- Carries a ducted electric thruster under a boat's stern, in salt water.
- Datum: centre of the upper mounting face; x forward, y across.
- Above: a block of 216 x 120 mm with a flooded pocket of 192 x 72 mm, and M8 inserts at x ±70, y ±48.
- Below, 23 mm under the datum: the duct's round-ended pad, 84 x 40 mm, with M6 inserts at x ±24, y ±10.
- In the pocket, on this part: a motor controller of 94 x 60 mm centred at x -5, held by M4 screws at (33, 21) and (-43, -21), and a plug held by M4 screws at x -76, y ±21. The controller needs cooling.
- A fin with the motor leads, 17 x 30 mm, rises at x 69.
- Room for a 40 mm zinc anode on an M6 screw.
- Thrust of 180 N either way, 115 mm below the datum.
- 100 a year.

The piece is both a structural foot and a heat path, so it is milled from 6061 aluminium, in two set-ups, and anodised.

The plate is 208 x 112 x 10 mm. Only over the duct does a pad bring it to 23 mm. Thrust gives 180 N x 115 mm = 20.7 N m; over bolt rows 140 mm apart that is 74 N a bolt, little for M8.

The duct's screws lie under the controller. Their heads, 6 mm high, sit in counterbores 9 mm deep, so the controller stands flat on the plate and gives its heat to metal that the sea washes.

A notch 31 mm wide clears the lead fin by 0.5 mm. It is open forward, so it also lets water into the pocket.

The anode's thread is at x -65, where the disc clears the pad by 3 mm. Thread and seat are masked before anodising and stay bare: the oxide insulates, and zinc protects only metal that it touches.

The model, in CadQuery:

```python
"""Thruster bracket. z = 0 is the face that lies on the pod. The motor controller is screwed to it, and sheds its heat to the sea on all sides."""

import cadquery as cq

SIDES = (1, -1)  # port, starboard
CLEAR = {3: 3.4, 3.5: 3.9, 4: 4.5, 4.8: 5.3, 5: 5.5, 6: 6.6, 8: 9, 12: 13.5}  # clearance hole for each screw
BRACKET_H = 23
NOZZLE_PAD = (84, 40, 19.5)
NOZZLE_PAD_Z = -31
NOZZLE_SCREWS = (24, 10)
FIN_Z = 38
LEAD_FIN = (17, 30, 8.4)
FIN_PLAY = 0.5
BRACKET, BRACKET_T, BRACKET_BOLTS, BRACKET_ANODE_X, COUNTERBORE = (208, 112, 21), 10, (70, 48), -65, (11, 9)
CONTROLLER, CONTROLLER_X = (94, 60, 30), -5
PLUG_X = -76
PLUG_SCREW_Y = 21
FIN_X = FIN_Z - NOZZLE_PAD_Z


def grid(x, y):
    return [(a * x, b * y) for a in SIDES for b in SIDES]


def unit_screws(x, y, length, width, height=0):
    """Two screws across the corners of a small unit, four under a large one."""
    corners = [(x + a, y + b) for a, b in grid(length / 2 - 9, width / 2 - 9)]
    return corners if length * width > 20000 else corners[::3]


PLUG_SCREWS = [(PLUG_X, s * PLUG_SCREW_Y) for s in SIDES]
BRACKET_SCREWS = unit_screws(CONTROLLER_X, 0, *CONTROLLER) + PLUG_SCREWS

# With a notch for the fin, open forward, which is also the pocket's inlet.
front, side, back = BRACKET[0] / 2, LEAD_FIN[1] / 2 + FIN_PLAY, FIN_X - LEAD_FIN[0] / 2 - FIN_PLAY


def notch_corners(x):
    return cq.selectors.BoxSelector((x - 1, -side - 1, -BRACKET_T), (x + 1, side + 1, 0))


plate = (
    cq.Workplane("XY")
    .rect(BRACKET[0], BRACKET[1])
    .extrude(-BRACKET_T)
    .edges("|Z")
    .fillet(BRACKET[2])
    .moveTo(front, 0)
    .rect(2 * (front - back), 2 * side)
    .cutBlind(-BRACKET_T)
)
plate = plate.edges("|Z").edges(notch_corners(back)).fillet(8.5)
plate = plate.edges("|Z").edges(notch_corners(front)).fillet(3)
plate = (
    plate.pushPoints(grid(*BRACKET_BOLTS))
    .hole(CLEAR[8])
    .pushPoints(BRACKET_SCREWS)
    .hole(4)
    .pushPoints([(BRACKET_ANODE_X, 0)])
    .hole(6)
)

nozzle_pad = (
    cq.Workplane("XY", origin=(0, 0, -BRACKET_T))
    .rect(NOZZLE_PAD[0], NOZZLE_PAD[1])
    .extrude(BRACKET_T - BRACKET_H)
    .edges("|Z")
    .fillet(NOZZLE_PAD[2])
)

result = (
    plate.union(nozzle_pad)
    .pushPoints(grid(*NOZZLE_SCREWS))
    .cboreHole(CLEAR[6], *COUNTERBORE)
)
```
